On a 45 kg robot, this link joins the forearm's roll reducer to the wrist. Datum: the reducer's output face and the roll axis, in mm.

- Reducer at 0: a flange 170 across with twelve 6.6 holes on a 156 circle and a spigot 110 across, 5 long. Its screws reach 15 into the link.
- Wrist at 405: a face 136 across with a 104 bore, 6 deep, and twelve M6 threads, 14 deep, on a 122 circle. The screws enter from the link's side.
- Pins, on the left looking toward the wrist: the reducer has a 5 mm hole, 7 deep, 65 from the axis; the wrist has a 5 mm pin, standing out 6, 61 from the axis.
- A pin gauge zeroes the roll axis. It needs a 5 mm seat, 4 deep, on top at 8.
- Four leads, up to 7 thick, run along the axis; a clamp inside holds them at 305 with a screw from above.
- Hose saddles sit on top at 180 and 305, a line clamp below at 270.
- Bending moment at the reducer, arm accelerating: up to 2 kN m.
- Each kilogram here loads the shoulder, so mass counts.
- 300 a year, in oil mist.

Bending and mass pull the same way here, toward a thin tube of large diameter. The link is a hollow A356 casting, poured lying round one core, which also makes the way for the leads.

It starts at 172 across, to seat the reducer's flange, and narrows in a smooth cone to a tube of 108 with an 8 wall. Even with the full 2 kN m on the tube, the stress is 2,000,000 / 58,600 = 34 MPa. In steel the same link would weigh nearly three times as much.

Twelve M6 threads, 17 deep, take the reducer's screws; 15 engaged is 2.5 diameters, which aluminium needs. At the wrist end a collar 136 across and 14 thick has plain holes, and a 104 spigot centres the wrist.

Both ends are turned, then drilled. A 5 mm pin hole at each end fixes the angle. The line clamp's thread has a small cast boss, since the 8 wall alone is short for it.

CAD program (CadQuery, mm):

```python
"""Forearm, along x on the roll axis, z up. The datum, the reducer's output face, is at x = 330."""

import math
import cadquery as cq

EASY = 0.1  # off a large spigot whose bore is milled
LEAD_IN = 0.5
PIN, PIN_L, ZERO_DEPTH = 5, 12, 4  # the small dowels, and the seats for the pin gauge that zeroes an axis
PITCH = {6: 1}
TAP_DRILL = {6: 5}
CLEAR = {5: 5.5, 6: 6.6}
ROLL_SPIGOT = 110
FOREARM_ROOT = 330
ROOT_D, ROOT_L, TUBE_FROM, FOREARM_D, FOREARM_WALL, COLLAR_D, COLLAR_T, FOREARM_END = 172, 26, 490, 108, 8, 136, 14, 735
WRIST_PILOT, WRIST_PILOT_L, ROOT_RECESS = 104, 5, 7
LINE_BOSS = (18, 2)
CLIP_XS = (510, 635)
NECK_BORE = 88

back, tip = FOREARM_END - COLLAR_T, FOREARM_END + WRIST_PILOT_L
flank_end = FOREARM_ROOT + ROOT_L
flank_mid = (flank_end + TUBE_FROM) / 2
root, tube = ROOT_D / 2, FOREARM_D / 2
inner = tube - FOREARM_WALL
pilot = (WRIST_PILOT - EASY) / 2
spigot = ROLL_SPIGOT / 2
mouth = spigot - 3

forearm = (
    cq.Workplane("XY")
    .moveTo(FOREARM_ROOT, root)
    .lineTo(flank_end, root)
    # The cone of the forearm, running out into its tube.
    .spline(
        [(flank_mid, tube + 0.36 * (root - tube)), (TUBE_FROM, tube)],
        tangents=[(1, -0.3), (1, 0)],
        includeCurrent=True,
    )
    # the tube, the collar and the wrist's pilot
    .lineTo(back - 6, tube)
    .lineTo(back - 5, tube + 1)
    .lineTo(back, tube + 1)
    .lineTo(back, COLLAR_D / 2)
    .lineTo(FOREARM_END, COLLAR_D / 2)
    .lineTo(FOREARM_END, pilot)
    .lineTo(tip - LEAD_IN, pilot)
    .lineTo(tip, pilot - LEAD_IN)
    # the room inside, back to the root
    .lineTo(tip, NECK_BORE / 2)
    .lineTo(FOREARM_END - 20, NECK_BORE / 2)
    .lineTo(FOREARM_END - 40, inner)
    .lineTo(TUBE_FROM, inner)
    .lineTo(TUBE_FROM - 30, inner + 3)
    .lineTo(flank_mid, inner + 11)
    .lineTo(flank_end + 14, root - 15)
    .lineTo(flank_end - 4, mouth)
    .lineTo(FOREARM_ROOT + ROOT_RECESS, mouth)
    # a machined bore with a lead-in at its mouth
    .lineTo(FOREARM_ROOT + ROOT_RECESS, spigot)
    .lineTo(FOREARM_ROOT + LEAD_IN, spigot)
    .lineTo(FOREARM_ROOT, spigot + LEAD_IN)
    .close()
    .revolve(360, (0, 0, 0), (1, 0, 0))
)

# the cast boss under the tube, for the clamp's screw
boss_r, boss_h = LINE_BOSS[0] / 2 + 1, LINE_BOSS[1] + 3
line_boss = cq.Solid.makeCone(
    boss_r,
    boss_r - boss_h * math.tan(math.radians(10)),
    boss_h,
    cq.Vector(600, 0, 3 - tube),
    cq.Vector(0, 0, -1),
)
forearm = forearm.union(cq.Workplane(obj=line_boss))

# root: taps, dowel and zero seat
root_face = cq.Workplane("YZ", origin=(FOREARM_ROOT, 0, 0))
root_spots = root_face.polarArray(156 / 2, 15, 360, 12)
forearm = (
    forearm
    .cut(root_spots.circle(6 / 2).extrude(17))
    # A blind thread is drilled three pitches deeper.
    .cut(
        root_face.polarArray(156 / 2, 15, 360, 12)
        .circle(TAP_DRILL[6] / 2)
        .extrude(17 + 3 * PITCH[6])
    )
    .cut(root_face.center(65, 0).circle(PIN / 2).extrude(PIN_L / 2))
    .cut(
        cq.Workplane("XY", origin=(FOREARM_ROOT + 8, 0, root - ZERO_DEPTH))
        .circle(PIN / 2)
        .extrude(ZERO_DEPTH + 3)
    )
)

# collar: screw holes and dowel
collar_face = cq.Workplane("YZ", origin=(FOREARM_END, 0, 0))
forearm = (
    forearm
    .cut(
        collar_face.polarArray(122 / 2, 15, 360, 12)
        .circle(CLEAR[6] / 2)
        .extrude(-COLLAR_T)
    )
    .cut(collar_face.center(61, 0).circle(PIN / 2).extrude(-COLLAR_T))
)

# tube wall: the clip's tap and hole on top, the clamp's tap below
forearm = (
    forearm
    .cut(cq.Workplane("XY", origin=(CLIP_XS[0], 0, inner - 1)).circle(5 / 2).extrude(15))
    # its screw holds the wrist leads' clamp too
    .cut(cq.Workplane("XY", origin=(CLIP_XS[1], 0, inner - 1)).circle(CLEAR[5] / 2).extrude(15))
    .cut(cq.Workplane("XY", origin=(600, 0, 1 - inner)).circle(6 / 2).extrude(-15))
)

result = forearm
```
